Each leg of the robot stands on one of these, and three core panels hinge to it. Positions are along the leg's axis from the core's centre.

- Hinges: three M3 bolts square to the axis, 120° apart, at 78.9 mm and 14.5 mm off the axis. Each panel offers two knuckles with a 20 mm gap, and the bolt clamps whatever stands between them.
- Motor: its can, 24.4 mm in diameter, ends at 80 mm. The encoder behind it, 21.6 mm in diameter, reaches 68 mm, and its cable leaves inward.
- Sleeve: its foot, 35 mm in diameter, stands at 92 mm. Six 2.2 x 16 mm thread-forming screws enter it from behind on a 15 mm radius.
- Centring disc: it lies on the same face, held by two M4 x 6 screws, opposite each other, 25 mm off the axis.

In a fall the leg brings about 110 N sideways, and up to 150 N on one hinge. The motor warms this piece, which stays below 70 °C. Eight a year.

PLA would soften beside the motor, so this is PETG, printed solid with its disc on the bed and the lugs upward.

The disc is 66 mm across and 2 mm thick. A 42 mm body behind it, 5 mm thick, gives the six foot screws solid material to pull on. A 23 mm way through the middle passes the encoder and its cable, and widens to 25.2 mm for the can.

Each hinge has two 3.5 mm lugs, 19.8 mm over their outer faces. The bolt's clamp would bend them together, so a web behind the bolt holds them apart and widens at their roots. Small slopes on the lugs' outer faces brace the inner half of each foot. Three foot screws fall in line with the webs, and a slot through each web lets them in.

The M4 inserts go in from below, in pads 1.5 mm high, and the screws draw them against a step.

The part in CadQuery (millimetres):

```python
"""Corner piece. The disc lies on z = 0, which is 90 mm from the core's centre, and +z points outward along the leg; three pairs of hinge lugs hang under its body, and the motor's tail passes between them."""

import math
import cadquery as cq

FLANGE_AT = 90
MOTOR_FACE = 134
M3_CLEAR = 3.4
M4_CLEAR = 4.5
M4_INSERT_D = 5
SHORT_INSERT_L = 3
SNUG, PUSH = 0.2, 0.3  # play on diameter in a printed hole that locates, and in one that only guides
SIDE_PLAY = 0.1  # each side of a pair of lugs
LEAD_IN = 0.5
PANEL_OUT = 44  # core centre to the outer face
KNUCKLE_AT = 69.5  # panel centre to a hinge bolt
KNUCKLE_D, KNUCKLE_T, KNUCKLE_SPAN = 8, 5, 30
CORNER_D, CORNER_T = 66, 2
CORNER_BODY_D, CORNER_BODY_T = 42, 5
LUG_T = 3.5
LUG_SUNK = 1  # a lug's profile runs this far into the piece that carries it
LUG_ROOT = 1.5  # the slope at the foot of a lug
WEB_PAST = 2.4  # the web between two lugs runs this far past their bolt's axis
ENCODER_WAY_D = 23  # through the corner piece
FLANGE_SCREW_AT = 25
FLANGE_PAD_D, FLANGE_PAD_H = 10, 1.5  # round each insert
FOOT_SCREWS, FOOT_SCREW_AT = 6, 15  # thread-forming, from behind into the sleeve's wall
FOOT_SCREW_HEAD = (4.2, 1.8)
FOOT_CLEAR = 2.5
GEARBOX_D, GEARBOX_L = 25, 23
CAN_L = 31
CAN_EDGE = 1
SLOPE = math.asin(1 / 3)  # of a leg to each of its three panels
HINGE_DEPTH = PANEL_OUT - KNUCKLE_D / 2
HINGE_AT = HINGE_DEPTH * math.sin(SLOPE) + KNUCKLE_AT * math.cos(SLOPE)
HINGE_R = HINGE_DEPTH * math.cos(SLOPE) - KNUCKLE_AT * math.sin(SLOPE)
CAN_END = MOTOR_FACE - GEARBOX_L - CAN_L
FOOT_SCREW_SEAT = FLANGE_AT - CORNER_BODY_T + FOOT_SCREW_HEAD[1]


def pair(x, z, d, root, span, thickness, bore):
    """Two lugs, round about (x, z) and running straight up to root, span over their outer faces, bored in line. Their edges and the mouths of their holes lead in."""
    return (
        cq.Workplane("XZ")
        .workplane(offset=span / 2 - thickness)
        .moveTo(x - d / 2, root)
        .lineTo(x - d / 2, z)
        .threePointArc((x, z - d / 2), (x + d / 2, z))
        .lineTo(x + d / 2, root)
        .close()
        .moveTo(x, z)
        .circle(bore / 2)
        .extrude(thickness)
        .faces("|Y")
        .edges()
        .chamfer(LEAD_IN)
        .mirror("XZ", union=True)
    )


hinge = (HINGE_R, HINGE_AT - FLANGE_AT)
span = KNUCKLE_SPAN - 2 * (KNUCKLE_T + SIDE_PLAY)
lugs = pair(*hinge, KNUCKLE_D, LUG_SUNK - CORNER_BODY_T, span, LUG_T, M3_CLEAR)
bore, way_r, can = (GEARBOX_D + SNUG) / 2, ENCODER_WAY_D / 2, CAN_END + CAN_EDGE - FLANGE_AT
bridge, head = can - (bore - way_r), FOOT_SCREW_HEAD[0] + PUSH

# behind the bolt, the web holds the two lugs apart against the clamp, and it widens to brace their roots
back, front, end = HINGE_R - KNUCKLE_D / 2 + LEAD_IN, HINGE_R - (M3_CLEAR + SNUG) / 2, hinge[1] - WEB_PAST
root = HINGE_R + KNUCKLE_D / 2 - LEAD_IN
web = (
    cq.Workplane("XZ")
    .polyline([(back, end), (front, end), (front, bridge), (root, -CORNER_BODY_T), (root, 0), (back, 0)])
    .close()
    .extrude(span / 2 - LUG_T + LUG_SUNK, both=True)
)

# a slope at the inner foot of each lug, clear of the panel's knuckle
foot, toe = span / 2 - LUG_SUNK, span / 2 + LUG_ROOT
roots = (
    cq.Workplane("YZ")
    .workplane(offset=HINGE_R - KNUCKLE_D / 2)
    .polyline([(foot, -CORNER_BODY_T), (foot, -CORNER_BODY_T - LUG_ROOT - LUG_SUNK), (toe, -CORNER_BODY_T)])
    .close()
    .extrude(KNUCKLE_D / 2)
    .mirror("XZ", union=True)
)

corner = (
    cq.Workplane("XY")
    .circle(CORNER_D / 2)
    .extrude(CORNER_T)
    .union(cq.Workplane("XY").circle(CORNER_BODY_D / 2).extrude(-CORNER_BODY_T))
)
for angle in (60, 180, 300):
    for piece in (lugs, web, roots):
        corner = corner.union(piece.rotate((0, 0, 0), (0, 0, 1), angle))
pads = (
    cq.Workplane("XY")
    .slot2D(2 * FLANGE_SCREW_AT + FLANGE_PAD_D, FLANGE_PAD_D, 90)
    .extrude(-FLANGE_PAD_H)
)
corner = corner.union(pads)

# the encoder's way, and above it room for the motor's can
below = hinge[1] - KNUCKLE_D
way = (
    cq.Workplane("XZ")
    .polyline([
        (0, below),
        (way_r, below),
        (way_r, bridge),
        (bore, can),
        (bore, CORNER_T - LEAD_IN),
        (bore + LEAD_IN, CORNER_T),
        (0, CORNER_T),
    ])
    .close()
    .revolve(360, (0, 0, 0), (0, 1, 0))
)
corner = corner.cut(way)

# for the sleeve's foot screws; each head's recess is open to the bore
seat = cq.Workplane("XY", origin=(0, 0, FOOT_SCREW_SEAT - FLANGE_AT))
corner = (
    corner
    .cut(seat.polarArray(FOOT_SCREW_AT, 0, 360, FOOT_SCREWS).circle(FOOT_CLEAR / 2).extrude(CORNER_BODY_T + CORNER_T))
    .cut(
        cq.Workplane("XY", origin=(0, 0, FOOT_SCREW_SEAT - FLANGE_AT))
        .polarArray(FOOT_SCREW_AT, 0, 360, FOOT_SCREWS)
        .circle(head / 2)
        .extrude(-FOOT_SCREW_HEAD[1])
    )
    .cut(
        cq.Workplane("XY", origin=(0, 0, FOOT_SCREW_SEAT - FLANGE_AT))
        .polarArray(FOOT_SCREW_AT - head / 2, 0, 360, FOOT_SCREWS)
        .rect(head, head)
        .extrude(-FOOT_SCREW_HEAD[1])
    )
)

# a foot screw's way through each web
corner = corner.cut(
    cq.Workplane("XY", origin=(0, 0, bridge))
    .polarArray(FOOT_SCREW_AT, 60, 360, 3)
    .rect(KNUCKLE_D, head)
    .extrude(-CORNER_BODY_T - bridge)
)

# inserts from below, which the screws draw against a step
for d, depth in ((M4_INSERT_D, SHORT_INSERT_L), (M4_CLEAR, FLANGE_PAD_H + CORNER_T)):
    corner = corner.cut(
        cq.Workplane("XY", origin=(0, 0, -FLANGE_PAD_H))
        .pushPoints([(0, FLANGE_SCREW_AT), (0, -FLANGE_SCREW_AT)])
        .circle(d / 2)
        .extrude(depth)
    )

result = corner
```
